Buyers should take this toy drone's hand-tilted camera for one on a motorised gimbal. What is missing is the round motor at its side, and this part has to suggest it.

- The camera's housing is in two halves that close on each other, front to back. Their joint runs through the middle of a 31.2 mm round opening in the side wall, which is 0.95 mm thick in the front half and 1 mm in the rear one.
- Behind the wall, above and below the opening, there is 1.2 mm of free depth before a rib.
- It should stand at least 10 mm out from the side and match the silver housing.
- People will grab it to tilt the camera, so it must not pull out.
- No screws or glue, and as little mass as possible, since the drone has to lift it.
- One for each drone: 100,000 a year.

It does no work beyond being looked at and grabbed, so it is a hollow shell: ABS, moulded with walls of about 0.95 mm and sprayed silver to match the housing.

The body is 31 mm across, which leaves 0.1 mm all round in the opening, and stands 12 mm out. A step to a slightly smaller cap, 29.8 mm across and 3.4 mm long, suggests the joint between a motor's case and its rotor. The inside follows that step on a ramp, but the ramp begins too low: just under the step the wall is 1.4 mm thick, half as much again as elsewhere, and a sink mark can show there through the paint. Before the mould is cut, the ramp's lower end must rise from 1.9 mm to 1 mm below the step, which brings the thickest spot under 1.2 mm.

Two tabs at the foot, 5 mm wide, stand 1.1 mm beyond the body and lie behind the side wall. They sit at top and bottom, right across the joint, so both halves trap them as the housing closes. They do not lock the drum against turning, which hardly shows on a round piece. The tabs are 0.95 mm thick and start at least 0.15 mm behind the wall, which keeps them inside the free depth.

CAD program (CadQuery, mm):

```python
"""Camera drum. A hollow dummy of a gimbal motor; z counts outward from the side of the housing, and two tabs lie behind that wall."""

import cadquery as cq

WALL = 0.95
COVE = WALL / 2  # radius of the inside corner at the drum's closed end
DRUM_D, DRUM_L, DRUM_CAP_D, DRUM_CAP_L = 31, 12, 29.8, 3.4

body, cap, foot, step = DRUM_D / 2, DRUM_CAP_D / 2, -WALL - 1.15, DRUM_L - DRUM_CAP_L

drum = (
    cq.Workplane("XZ")
    .polyline([
        (body, foot), (body - 0.12, step - 0.3), (body - 0.4, step), (cap, step), (cap - 0.04, DRUM_L - 0.4), (cap - 0.4, DRUM_L), (0, DRUM_L),
        (0, DRUM_L - WALL), (cap - WALL - 0.04, DRUM_L - WALL), (cap - WALL, step - WALL), (body - WALL - 0.12, step - 2 * WALL), (body - WALL, foot),
    ])
    .close()
    .revolve(360, (0, 0), (0, 1))
    .edges(cq.selectors.NearestToPointSelector((0, 0, DRUM_L - WALL)))
    .fillet(COVE)
)

tabs = (
    cq.Workplane("XY", origin=(0, 0, foot))
    .pushPoints([(0, side * (body + 0.3)) for side in (1, -1)])
    .rect(5, 1.6)
    .extrude(-WALL - 0.2 - foot)
)

result = drum.union(tabs)
```
